Mains terminals and a heater relay sit in the drip tray of a wafer dryer, under water joints that may drip. They need a roof. x and y from the middle of their mounting block, z up from the tray's floor.
- Block with its devices: 90 along x, 80 along y, top at z 48.
- Cables enter the terminals at x −42, heading +x, and the relay at x 42.5, heading −x. They are fitted before the roof goes on.
- The tray has holes for M4 screws at x 20, y ±53.
- A rod of the bowl, which floats on rubber mounts, passes overhead at z 60.
- The relay gives off 8 W.
- Drips are deionized water or dilute hydrogen peroxide.
- Quantity: 300 a year, two in each machine.

Drips come from above and cables from two opposite ends, so the cover is a hat section: a roof, two walls and two feet, open at both ends. It drops over the finished wiring, and the relay's warm air can leave. One strip of 1 mm 304, cut by laser and bent four times, makes it without tooling at 300 a year, and resists the peroxide.

- **Inside, 87 × 54.5:** this leaves 3.5 mm beside the block and 6.5 above the relay.
- **Top at z 55.5:** 4.5 mm remain under the rod, which moves with the bowl.
- **Length 108:** the roof reaches 12 mm past the terminals' clamps and 11.5 past the relay's, so a falling drop misses the wire entries.
- **Feet out to y ±60:** they cover the tray's screw holes at ±53, with 4.5 mm clearance holes.
- **Earth point in the wall at y 44, at x 0, z 40:** a mains wire that works loose could make the steel cover live. The feet are no sure earth, as their screws are bedded in sealant and hold only in the plastic board under the tray. So a 5.4 mm hole takes an M4 press nut of hardened stainless steel on the inside, and an M4 × 6 screw with a toothed washer holds the ring lug of a 2.5 mm² lead to the dryer's protective earth. With lug and washer 1 mm thick each, the screw ends 3 mm inside the wall, 0.5 short of the block. The wiring's designer is asked for the lead, with a screw of its own at the far end.

CAD program (build123d, mm):

```python
"""Splash cover. Keeps drips off the relay and the mains terminals; the cables enter at its ends."""

from math import hypot
from build123d import *

CLEAR = {3: 3.4, 4: 4.5, 5: 5.5, 6: 6.6, 8: 9, 12: 12.5, 16: 16.5, 20: 20.5, 25: 25.5, 30: 30.5}
CLINCH_HOLE = {3: 4.2, 4: 5.4, 5: 6.4}  # for self-clinching nuts, by thread
UP, BACK = (0, 0, 1), (0, 1, 0)
SIDES = (-1, 1)
RELAY_AT = (122, 260)
RELAY_BLOCK_AT = (102, 260)
SPLASH_SIZE, SPLASH_T, SPLASH_BRIM, SPLASH_SCREW_Y = (108, 88, 55), 1, 16, 53  # the roof over relay and mains terminals
SPLASH_EARTH = (0, 40)  # x and z of the earth point in the rear wall; its M4 nut is pressed in from inside


def at(point, way=UP, x_way=None):
    """The place at point whose z points along way."""
    return Plane(origin=point, x_dir=x_way, z_dir=way).location


def both_sides(half):
    """A symmetric outline from its right half, listed upward."""
    return half + [(-c[0], *c[1:]) for c in reversed(half) if c[0]]


def outline(corners, plane=Plane.XY):
    """A sketch through corners (u, v) or (u, v, radius)."""
    with BuildSketch(plane) as sketch:
        Polygon(*[c[:2] for c in corners], align=None)
        for u, v, radius in [c for c in corners if len(c) == 3]:
            fillet(sketch.vertices().sort_by_distance((u, v, 0))[0], radius)
    return sketch.sketch


def prism(corners, axis, start, end, mode=Mode.ADD):
    """An outline extruded along X (u, v = y, z), Y (x, z) or Z (x, y)."""
    plane = {"X": Plane.YZ.offset(start), "Y": Plane.XZ.offset(-end), "Z": Plane.XY.offset(start)}[axis]
    extrude(outline(corners, plane), end - start, dir=plane.z_dir, mode=mode)


def folded(path, thickness):
    """The section of a sheet along its middle line, bent at an inside radius of one thickness."""
    normals = [((a[1] - b[1]) / hypot(b[0] - a[0], b[1] - a[1]), (b[0] - a[0]) / hypot(b[0] - a[0], b[1] - a[1])) for a, b in zip(path, path[1:])]
    faces = {1: [], -1: []}
    for (u, v), m, n in zip(path, normals[:1] + normals, normals + normals[-1:]):
        reach, turn = thickness / 2 / (1 + m[0] * n[0] + m[1] * n[1]), m[0] * n[1] - m[1] * n[0]
        for side, corners in faces.items():
            corner = (u + side * reach * (m[0] + n[0]), v + side * reach * (m[1] + n[1]))
            corners.append(corner + ((thickness if side * turn > 0 else 2 * thickness,) if turn else ()))
    return faces[1] + faces[-1][::-1]


def boss(diameter, length, starts=((0, 0, 0),), way=UP, mode=Mode.ADD):
    with Locations(*[at(p, way) for p in starts]):
        Cylinder(diameter / 2, length, align=(Align.CENTER, Align.CENTER, Align.MIN), mode=mode)


def drill(diameter, depth, starts=((0, 0, 0),), way=UP):
    boss(diameter, depth, starts, way, Mode.SUBTRACT)


def span(size):
    return -size / 2, size / 2


SPLASH_SCREWS = [(RELAY_AT[0], RELAY_AT[1] + s * SPLASH_SCREW_Y) for s in SIDES]

(width, length, height), t = SPLASH_SIZE, SPLASH_T
with BuildPart() as cover:
    prism(folded(both_sides([(length / 2 + SPLASH_BRIM, t / 2), (length / 2, t / 2), (length / 2, height)]), t), "X", *span(width))
    drill(CLEAR[4], t, [(x - RELAY_BLOCK_AT[0], y - RELAY_BLOCK_AT[1], 0) for x, y in SPLASH_SCREWS])
    drill(CLINCH_HOLE[4], t, [(SPLASH_EARTH[0], (length - t) / 2, SPLASH_EARTH[1])], BACK)

result = cover.part
```
